When a kiosk's service door reaches its stop, a spring on the door must press the stay's pin sideways into a notch and hold it there until a hand frees it; 200 are needed a year, in damp air. Take the door's inner face and the pin's place at the stop as datum: the pin's head, 13 mm across, slides along a line 17.2 mm from the face, the notch takes it 5 mm toward the face, and the link's drag is 0.3 N. Two M4 studs with 1 mm flanges stand on the face 67 and 81 mm beyond the stop, on the side away from the arriving pin; their flange nuts are 10 mm across. The head lies 0.9 to 6.4 mm below the studs' line, with the link right under it.

The force must beat 0.3 N of drag at the notch's bottom, yet yield to a finger. A leaf gives that in one piece. I cut it from hard 301 strip, 10 x 0.8 mm, and form it over mandrels with 3.2 mm inside radii.

From its foot on the studs the leaf stands off the door, then runs 55 mm to the pin. With upright and foot bending too, its rate is about 0.7 N/mm. Set 3 mm into the head's seated place, it presses with 2 N there, and with 5.5 N when the head is still 5 mm out. Bending stress is highest at the edge of the first stud's nut, 62 mm from the pin: 5.5 × 62 / 1.07 = 320 MPa, low for hard strip.

Past the pin the leaf runs 4 mm on, then falls away at 20 degrees for 32 mm. Its tip lies 2.9 mm beyond the head's edge, so the arriving head always lands on the ramp.

The model, in OpenSCAD:

```openscad
// Stay spring. Drawn free, from its root on the door: the door's inner face is y = 0,
// the leaf stands off toward -y, and the pin stops at x = 55. In the last 17 degrees of
// the door's swing the pin's head runs up its ramp and bends it aside.

$fn = 96;
eps = 0.01;

SKIN = 1.5;
PLATE = 4;
CLEAR = 4.5;  // ISO 273 clearance hole, M4
STUD_SEAT = 1;
TORSO_D = 200;
LOCK_GRIP = 20.2;
DOOR_Y = TORSO_D / 2 - SKIN - PLATE + LOCK_GRIP;  // the door's outer face
DOOR_IN = DOOR_Y - SKIN;
STAY_HEAD = 13;
TRACK_Y = 96;
HOLD_DEEP = 5;
// a leaf presses the pin's head toward the notch with 5.5 N, and with 2 N at its bottom; the link drags with 0.3 N
HOLD_T = 0.8;
HOLD_W = 10;
HOLD_L = 55;
HOLD_PRESS = 3;
// the leaf runs so far past the notch, then falls away to meet the pin
HOLD_CREST = 4;
HOLD_RAMP = 32;
HOLD_RAMP_ANGLE = 20;
HOLD_FOOT = 33;
HOLD_STUDS = [12, 26];

crest = [HOLD_L + HOLD_CREST, TRACK_Y - DOOR_IN + HOLD_DEEP - STAY_HEAD / 2 + HOLD_PRESS];
tip = crest + HOLD_RAMP * [cos(HOLD_RAMP_ANGLE), -sin(HOLD_RAMP_ANGLE)];

// Unit normal to the left of the way from a to b.
function left(a, b) = [a.y - b.y, b.x - a.x] / norm(b - a);

// Arc about the bend at p, at distance d left of the path; a and b are the normals
// before and after it, k the path's own radius, positive in a left turn.
function bend(p, a, b, k, d) =
    let (
        centre = p + (a + b) * k / (1 + a * b),
        start = atan2(a.y, a.x),
        sweep = atan2(cross(a, b), a * b),
        n = ceil($fn / 4)
    )
    [for (i = [0 : n])
        let (w = start + sweep * i / n)
        centre - (k - d) * [cos(w), sin(w)]];

// The path with its bends, moved d to the left.
function side(path, t, r, d) =
    let (
        last = len(path) - 1,
        lefts = [for (i = [0 : last - 1]) left(path[i], path[i + 1])]
    )
    concat(
        [path[0] + lefts[0] * d],
        [for (i = [1 : last - 1])
            let (a = lefts[i - 1], b = lefts[i])
            each bend(path[i], a, b, cross(a, b) > 0 ? r + t : -r, d)],
        [path[last] + lefts[last - 1] * d]
    );

// Section of a bent strip: the metal lies left of path; r is the bends' inside radius.
module strip(path, t, r) {
    far = side(path, t, r, t);
    polygon(concat(
        side(path, t, r, 0),
        [for (i = [len(far) - 1 : -1 : 0]) far[i]]
    ));
}

difference() {
    linear_extrude(HOLD_W, center = true)
        strip([tip, crest, [0, crest.y], [0, -STUD_SEAT], [-HOLD_FOOT, -STUD_SEAT]],
              HOLD_T, 4 * HOLD_T);
    for (x = HOLD_STUDS)
        translate([-x, -STUD_SEAT + eps, 0])
            rotate([90, 0, 0])
                cylinder(d = CLEAR, h = HOLD_T + 2 * eps);
}
```
